- Joins the two side plates of a support leg, so that they act as one beam.
- Datum: the axis on which the leg turns. A shaft of 38.1 mm diameter runs there.
- Side plates: steel, 3 mm thick and 32.75 mm wide along the leg, inner faces 31.75 mm apart.
- Wheel: 68 mm in diameter, between the plates, axis 200 mm from the datum.
- Wheel load: up to 3 kN across the leg in its own plane, and some 600 N sideways when the machine slews.
- Wet and gritty.
- 600 a year.

The plates can't take either load alone. The sideways load acts at the wheel's tread, up to 34 mm beyond its axis. At 60 mm from the datum 600 N makes up to 104 N m; two separate 3 mm plates would see over 1000 MPa. Tied together 35 mm apart, they carry it as a pull and a push of 3 kN each, about 30 MPa.

Across the leg, 3 kN makes 420 N m at the same place. The plates alone would see about 390 MPa, and S355 yields at 355. With a square tube welded between them it is about 155 MPa, and the tube bears some 60% of the moment.

A piece of 31.75 mm square tube does this with one saw cut at each end. It sets the plates' distance by itself. Its 1.5 mm wall in S355 carries the shear between them and its share of the bending across the leg. The plates stand 0.5 mm proud on each edge, which gives the weld a ledge.

It is 140 mm long: it starts 4 mm clear of the shaft and ends 3 mm short of the tyre.

CAD program (CadQuery, mm):

```python
"""Leg web, along z. z = 0 is its end by the shaft, 23.05 mm from the axis on which the leg turns."""

import cadquery as cq

LEG_L = 200
LEG_W = 31.75
LEG_WHEEL_D = 68
LEG_TUBE_D = 38.1
LEG_WEB_T = 1.5
LEG_WEB = (LEG_TUBE_D / 2 + 4, LEG_L - LEG_WHEEL_D / 2 - 3)
w = LEG_W
h = LEG_W
wall = LEG_WEB_T
length = LEG_WEB[1] - LEG_WEB[0]
r = wall + 1

bore = (
    cq.Workplane("XY")
    .rect(w - 2 * wall, h - 2 * wall)
    .extrude(length)
    .edges("|Z")
    .fillet(r - wall)
)
tube = cq.Workplane("XY").rect(w, h).extrude(length).edges("|Z").fillet(r).cut(bore)

result = tube
```
